This plate is the floor of the welded centre frame of a tracked model excavator. It ties four hollow legs to two track frames, and the motor leads run just above it. Datum: slewing axis, x forward, y left.
- Two upright rings stand on it: 68 mm inside and 101 mm outside diameter, both 1.9 mm thick. Each has two tabs, 6 mm wide and 1.5 mm long, at +60 and -60 degrees from x, and is open at its foot for the leads at +135 and -135 degrees, 11 mm wide and 15 mm high.
- Track frame walls, 1.9 mm thick, at y = 75 and -75, with slots 12.4 x 2.3 mm at x = -20 and 90.
- Leg walls stand on it from the outer ring to x = 116 in front and -74 behind.
- A removable cover below: four M3 screws on a circle of 84 mm, the first on x. Its arms, 15 mm wide, run under the leads' whole path and keep them in.
- Each side's leads, with a plug 6 mm wide, run from the inner ring at 135 degrees to (-57, 64.5), mirrored on the right.
- Load: 400 N along a leg. 300 a year.

Everything this plate does can be cut into a flat sheet, so it is laser-cut from 1.9 mm S235, with only the four nut holes drilled. Its outline follows the legs. Tabs 12 mm wide enter the track frames' slots and end flush with the inside of their walls, and slots with 0.2 mm of play a side take the rings' tabs. The plate thus places drum, well and both track frames for welding.

The leads could be threaded through holes, but then the plug would have to follow them round two corners. I cut an open slot 11 mm wide along each lead's path instead, so lead and plug go in from below. The slot leaves about 5.7 mm of plate along the leg's rear edge. If that strip carried the 400 N alone, it would see 400 / (5.7 x 1.9) = 37 MPa.

The cover's screws need more thread than the sheet gives. The 4.2 mm holes take clinch nuts, which stand between the two rings and are pressed in before welding.

The model, in build123d:

```python
"""Belly plate."""

from functools import cache
from math import cos, radians, sin
from build123d import *

LEFT, RIGHT = 1, -1
SIDES = (LEFT, RIGHT)
SHEET = 1.9
FIT_UP = 0.2  # play a side of a piece that is welded into another
TAB_W = 12
SHORT_TAB_W = 6
GAUGE = 190
WELL_D = 68
DRUM_D = 101
WIRE_WAY_ANGLE = 135
WIRE_WAY_W = 11
LEAD_SLOT_KNEE = 55
LEAD_SLOT_END = 64.5
RING_TAB_ANGLE = 60
BELLY_TAB_XS = (-20, 90)
LEG_ANGLE, LEG_KNEE, REAR_LEG_X = 29, (73, 51), -74
COVER_PCD = 84
COVER_SCREWS = 4
CLINCH_HOLE = 4.2
FRAME_FRONT = 116.5
FRAME_HALF = 20
INNER_WALL_Y = GAUGE / 2 - FRAME_HALF
GROMMET_X = -57


def polar(radius, angle):
    return radius * cos(radians(angle)), radius * sin(radians(angle))


def ring_of(diameter, count, start=0):
    return [polar(diameter / 2, start + 360 * k / count) for k in range(count)]


def span(x0, x1, y0, y1, radius=0):
    """A rectangle between two pairs of limits."""
    with BuildSketch() as sketch:
        with Locations(((x0 + x1) / 2, (y0 + y1) / 2)):
            RectangleRounded(abs(x1 - x0), abs(y1 - y0), radius) if radius else Rectangle(abs(x1 - x0), abs(y1 - y0))
    return sketch.sketch


def outline(*corners):
    """A polygon; a corner (x, y, radius) is rounded."""
    with BuildSketch() as sketch:
        with BuildLine():
            Polyline([c[:2] for c in corners], close=True)
        make_face()
        for x, y, radius in (c for c in corners if len(c) == 3):
            fillet(sketch.vertices().sort_by_distance((x, y, 0))[0], radius)
    face = sketch.face()
    return face if face.normal_at().Z > 0 else -face


def tab(middle, width, y0, y1, play=0):
    """A tab along x, or with play its slot."""
    return span(middle - width / 2 - play, middle + width / 2 + play, min(y0, y1) - play, max(y0, y1) + play)


def ring_tabs(inside, play=0):
    """The plan of a ring's two tabs, or with play of their slots in the belly"""
    with BuildSketch() as sketch:
        with Locations(Rot(0, 0, RING_TAB_ANGLE), Rot(0, 0, -RING_TAB_ANGLE)):
            Rectangle(inside, SHORT_TAB_W + 2 * play, align=(Align.MIN, Align.CENTER))
        Circle(inside / 2 + SHEET + play, mode=Mode.INTERSECT)
        Circle(inside / 2 - play, mode=Mode.SUBTRACT)
    return sketch.sketch


FRONT_LEG = [polar(DRUM_D / 2, LEG_ANGLE), LEG_KNEE, (FRAME_FRONT - 1, INNER_WALL_Y)]  # the walls' inner faces
REAR_LEG = [polar(DRUM_D / 2, 180 - LEG_ANGLE), (REAR_LEG_X, INNER_WALL_Y)]


def lead_slots(width):
    """A strip along each motor's lead, from the well through the openings in both rings to just short of the track frame's wall"""
    with BuildSketch() as sketch:
        for side in SIDES:
            points = [Vector(polar(radius, side * WIRE_WAY_ANGLE)) for radius in (WELL_D / 4, LEAD_SLOT_KNEE)] + [Vector(GROMMET_X, side * LEAD_SLOT_END)]
            for start, end in zip(points, points[1:]):
                SlotCenterPoint((start + end) / 2, end, width)
    return sketch.sketch


def belly_blank():
    edge = [(FRONT_LEG[0][0], FRONT_LEG[0][1] - 2.5), (LEG_KNEE[0] + 1.1, LEG_KNEE[1] - 1.5), (FRAME_FRONT, INNER_WALL_Y - 1.6), (FRAME_FRONT, INNER_WALL_Y),
            (REAR_LEG_X - 2.2, INNER_WALL_Y), (REAR_LEG[0][0], REAR_LEG[0][1] - 3.6), (0, 0)]
    with BuildSketch() as sketch:
        add([outline(*edge), *(tab(x, TAB_W, INNER_WALL_Y, INNER_WALL_Y + SHEET) for x in BELLY_TAB_XS)])
        mirror(about=Plane.XZ)
        Circle(DRUM_D / 2)
        Circle(WELL_D / 2, mode=Mode.SUBTRACT)
        for opening in (lead_slots(WIRE_WAY_W), ring_tabs(WELL_D, FIT_UP), ring_tabs(DRUM_D - 2 * SHEET, FIT_UP)):
            add(opening, mode=Mode.SUBTRACT)
    return sketch.sketch


@cache
def make_belly_plate():
    with BuildPart() as part:
        extrude(belly_blank(), SHEET)
        with Locations(*ring_of(COVER_PCD, COVER_SCREWS)):
            Hole(CLINCH_HOLE / 2)
    return part.part


result = make_belly_plate()
```
